- Splices two lengths of a beam end to end, so that the rail along it stays straight.
- Used in three places: on two solid aluminium bars, 129 mm high, and on one aluminium box section, 120 mm high with a 12 mm wall. One design for all.
- Datum: the joint, at the end of one length; the other stops 2 mm short of it.
- Both lengths have M8 threads at 30, 65 and 100 mm from the datum, in two rows 44 mm apart.
- Ribs leave 155 mm on one side of the joint and 175 on the other. On the box section, ties leave 150 and 170.
- On the box section a carriage passes 18 mm out from the face, 46 mm above the middle of the two rows.
- Load: 1.5 kN downward at the joint; the beam is held 180 mm to each side.
- Works in high vacuum.
- 90 a year.

A plate on edge resists sag best, so the splice is a flat bar 240 mm long, 80 high and 16 thick. It reaches 20 mm past the last screws and fits between the ribs.

The passing carriage clears it by 2 mm sideways and 6 mm in height. The screw heads are sunk: the counterbores are 9 mm deep and leave 7 mm under each head.

Taking the beam as held 180 mm to each side, the load makes 1,500 x 360 / 4 = 135 N m. Through a row of counterbored holes the plate's modulus is about 12,000 mm3, so the stress is 11 MPa.

I choose 6061, like the beam, so that both expand alike when warm. The plate is milled, because its flat face is what lines up the two lengths, and left bare: an anodised skin is porous and gives off water in vacuum. Its corners have 2 mm chamfers.

The model, in build123d:

```python
"""Fish plate."""

from functools import cache
from build123d import *

def grid(xs, ys):
    return [(x, y) for x in xs for y in ys]


def both(*values):
    return [sign * v for v in values for sign in (-1, 1)]


CLEARANCE = {3: 3.4, 4: 4.5, 5: 5.5, 6: 6.6, 8: 9, 10: 11, 12: 13.5, 16: 17.5}
COUNTERBORE = {3: 6.5, 4: 7.5, 5: 9.5, 6: 11, 8: 15, 10: 18, 12: 20}
FLUSH = {m: m + 1 for m in COUNTERBORE}  # depth of a counterbore that takes the whole head
FISH_PLATE = (240, 80, 16)
FISH_SCREWS = grid(both(30, 65, 100), both(22))


def up(z, points=((0, 0),)):
    return [Pos(x, y, z) for x, y in points]


HANGING, STANDING = (Align.CENTER, Align.CENTER, Align.MAX), (Align.CENTER, Align.CENTER, Align.MIN)


def drill(places, d, depth):
    """Plain holes; a tapped hole is drawn at its major diameter."""
    with Locations(*places):
        Cylinder(d / 2, depth, align=HANGING, mode=Mode.SUBTRACT)


def screw_holes(places, m, depth, sunk=0):
    drill(places, CLEARANCE[m], depth)
    if sunk:
        drill(places, COUNTERBORE[m], sunk)


@cache
def make_fish_plate():
    with BuildPart() as plate:
        Box(*FISH_PLATE, align=STANDING)
        chamfer(plate.edges().filter_by(Axis.Z), 2)
        screw_holes(up(FISH_PLATE[2], FISH_SCREWS), 8, FISH_PLATE[2], FLUSH[8])
    return plate.part


result = make_fish_plate()
```
